A worm gear motor swings a pair of tracks on an inspection crawler. This gear sits on the motor's shaft and starts the reduction. Distances run along the shaft from the motor's mounting face.

Requirements:
- Shaft: 8 mm, with a flat that leaves 7 mm across, ending at 24 mm.
- A bracket fills the first 6 mm, and the gear must not touch it.
- Mating gear: 35 teeth, module 1.25, 20° pressure angle, 5 mm wide, its middle at 20 mm. Centre distance 33.75 mm.
- Torque 6 N m at 13 rpm, in both directions, often from standstill under load.
- An angle sensor on the motor's shaft reads the tracks' position, so the gear may not rock on the shaft.
- It runs in a closed, dry hull that is seldom opened.
- 50 a year.

The centre distance fixes the tooth count: 2 × 33.75 / 1.25 - 35 = 19. At a pitch radius of 11.9 mm, 6 N m makes 505 N on the teeth. Over the mating gear's 5 mm, with a form factor of 0.31, that is about 260 MPa at the root. With frequent starts under load I choose 16MnCr5, hobbed and case-hardened on the teeth.

The teeth are 8 mm wide, which leaves about 1.5 mm at each side of the mating gear for errors in setting. A plain hub, 18 mm across and 8 mm long, points toward the motor and begins 2 mm clear of the bracket.

A D-shaped bore takes the torque on the shaft's flat. Its size moves in the quench, so I give it 0.1 mm of play. An M4 set screw in the hub bears on the flat and takes up that play under light load only. Tightened to 1.5 N m, it presses with about 1.9 kN. With its 2.5 mm point and friction of 0.15, that resists about 4.3 N m of the 6, and beyond it the gear would rock about 2° each way. So the gear must also be bonded to the shaft with a retaining compound that fills 0.1 mm: at 10 MPa over the 310 mm² of the bore's round part, it holds 12 N m. The hub stays soft, as it holds the thread.

The part in FreeCAD (millimetres):

```python
"""Swing gear. z runs along the shaft, away from the motor, whose mounting face lies at z = 46."""

import math
import FreeCAD as App
import Part
from FreeCAD import Vector

LEAD = 0.4
SWING_GEAR_FORM = dict(module=1.25, teeth=19, shift=0, backlash=0.1, pressure_angle=20)
SWING_GEAR_D = 26.25
SWING_GEAR_Y = (54, 62, 70)
SWING_GEAR_HUB = 18
SWING_GEAR_SCREW = 58
SWING_GEAR_PLAY = 0.1  # its bore moves in the quench; set screw and retaining compound take up the play
SWING_MOTOR = dict(shaft=8, flat=7)


def d_shape(d, flat, z, height):
    """A round with a flat toward +x."""
    shape = Part.makeCylinder(d / 2, height, Vector(0, 0, z))
    return shape.cut(Part.makeBox(d, d, height, Vector(flat - d / 2, -d / 2, z)))


def d_socket(motor, z, height, play=0.04):
    return d_shape(motor["shaft"] + play, motor["flat"] + play, z, height)


def toothed(tip_d, z, module, teeth, shift, backlash, pressure_angle):
    """Outline of an involute wheel with a tooth on +x."""
    pitch, alpha = module * teeth / 2, math.radians(pressure_angle)
    base, root, tip, step = pitch * math.cos(alpha), pitch - (1.25 - shift) * module, tip_d / 2, math.tau / teeth
    involute = lambda a: math.tan(a) - a
    half = lambda r: (module * (math.pi / 2 + 2 * shift * math.tan(alpha)) - backlash) / (2 * pitch) + involute(alpha) - involute(math.acos(min(base / r, 1)))
    at = lambda r, a: Vector(r * math.cos(a), r * math.sin(a), z)
    heel = half(root) + 0.035 * module / root  # the hob's tip radius widens the tooth at its root
    middle = (base + tip) / 2
    edges = []
    for k in range(teeth):
        a = k * step
        edges += [
            Part.LineSegment(at(root, a - heel), at(base, a - half(base))).toShape(),
            Part.Arc(at(base, a - half(base)), at(middle, a - half(middle)), at(tip, a - half(tip))).toShape(),
            Part.Arc(at(tip, a - half(tip)), at(tip, a), at(tip, a + half(tip))).toShape(),
            Part.Arc(at(tip, a + half(tip)), at(middle, a + half(middle)), at(base, a + half(base))).toShape(),
            Part.LineSegment(at(base, a + half(base)), at(root, a + heel)).toShape(),
            Part.Arc(at(root, a + heel), at(root, a + step / 2), at(root, a + step - heel)).toShape(),
        ]
    return Part.Face(Part.Wire(edges))


start, teeth, end = SWING_GEAR_Y
hub = Part.makeCylinder(SWING_GEAR_HUB / 2, teeth - start, Vector(0, 0, start))
hub = hub.makeChamfer(LEAD, [e for e in hub.Edges if e.CenterOfMass.z < start + LEAD])
wheel = toothed(SWING_GEAR_D, teeth, **SWING_GEAR_FORM).extrude(Vector(0, 0, end - teeth))
gear = hub.fuse(wheel).removeSplitter()
gear = gear.cut(d_socket(SWING_MOTOR, start, end - start, SWING_GEAR_PLAY))
gear = gear.cut(Part.makeCylinder(4 / 2, SWING_GEAR_HUB, Vector(0, 0, SWING_GEAR_SCREW), Vector(1, 0, 0)))

result = gear.removeSplitter()
Part.show(result)
```
